- One needed a year, for a student robot car used on dry indoor floors.
- Job: carry two circuit boards above the batteries, and the posts of the deck overhead. The works should stay visible.
- Datum: centreline, midway between the wheels; y runs to the tail.
- Below: M3 standoffs at (±46, −101) and (±46, 25). A battery strap lies 0.6 mm under the deck.
- Above: M3 board spacers at (±30, −99), (±30, −45), (±30, −22) and (±30, 27). The boards cover y −103 to 32, up to 70 mm wide.
- M4 posts at (±48.5, −130) and (±48.5, 12).
- Four 1.5 mm motor wires rise on each side at (±53.5, 28); their 5.9 × 4.4 mm plugs must pass too.
- Load: 8 N down on each front post, 17 N on each rear post.

Everything here mounts through plain holes in one plane, and visitors should see the batteries below. That suits clear acrylic sheet, laser-cut.

The deck is 121 × 212 mm, from y −140 to 72, so it reaches past the posts and both boards. The posts stand off the line of the standoffs: 29 mm ahead at the front and 13 mm at the rear. The front pair bends the sheet with 16 × 29 = 460 N·mm. Even with four M3 holes taken from the width, 2 mm sheet averages under 7 MPa across that line.

Holes are 3.4 mm for M3 and 4.5 mm for M4, which leaves play for lining up twelve small screws and four posts.

The wire slots are 10 × 5.5 mm with the long side fore and aft. Set that way, 4.2 mm of sheet remains between slot and deck edge, and a plug still passes beside wires already threaded.

CAD program (build123d, mm):

```python
"""Middle deck."""

from build123d import *

SIDES = (1, -1)
M3_CLEAR = 3.4
M4_CLEAR = 4.5
DECK_T = 2
WIRE_SLOT = (10, 5.5)
DECK_SLOT_AT = (53.5, 28)
DECK_W = 121
DECK_FRONT = -140
DECK_REAR = 72
DECK_CORNER = 0.5
STANDOFF_X = 46
STANDOFF_YS = (-101, 25)
POST_X = 48.5
POST_YS = (-130, 12)
CONTROLLER_Y = -72
CONTROLLER_HOLES = [(s * 30, y) for y in (-27, 27) for s in SIDES]
DRIVER_Y = -2
DRIVER_HOLES = [(s * 30, y) for y in (-20, 29) for s in SIDES]
STANDOFFS = [(s * STANDOFF_X, y) for y in STANDOFF_YS for s in SIDES]
POSTS = [(s * POST_X, y) for y in POST_YS for s in SIDES]
SPACERS = [(x, CONTROLLER_Y + y) for x, y in CONTROLLER_HOLES] + [(x, DRIVER_Y + y) for x, y in DRIVER_HOLES]

with BuildPart() as deck:
    with BuildSketch():
        with Locations((0, (DECK_FRONT + DECK_REAR) / 2)):
            RectangleRounded(DECK_W, DECK_REAR - DECK_FRONT, DECK_CORNER)
        with Locations(*[(s * DECK_SLOT_AT[0], DECK_SLOT_AT[1]) for s in SIDES]):
            SlotOverall(*WIRE_SLOT, rotation=90, mode=Mode.SUBTRACT)  # for the motors' wires
    extrude(amount=DECK_T)
    with Locations(*STANDOFFS, *SPACERS):
        Hole(M3_CLEAR / 2)
    with Locations(*POSTS):
        Hole(M4_CLEAR / 2)

result = deck.part
```
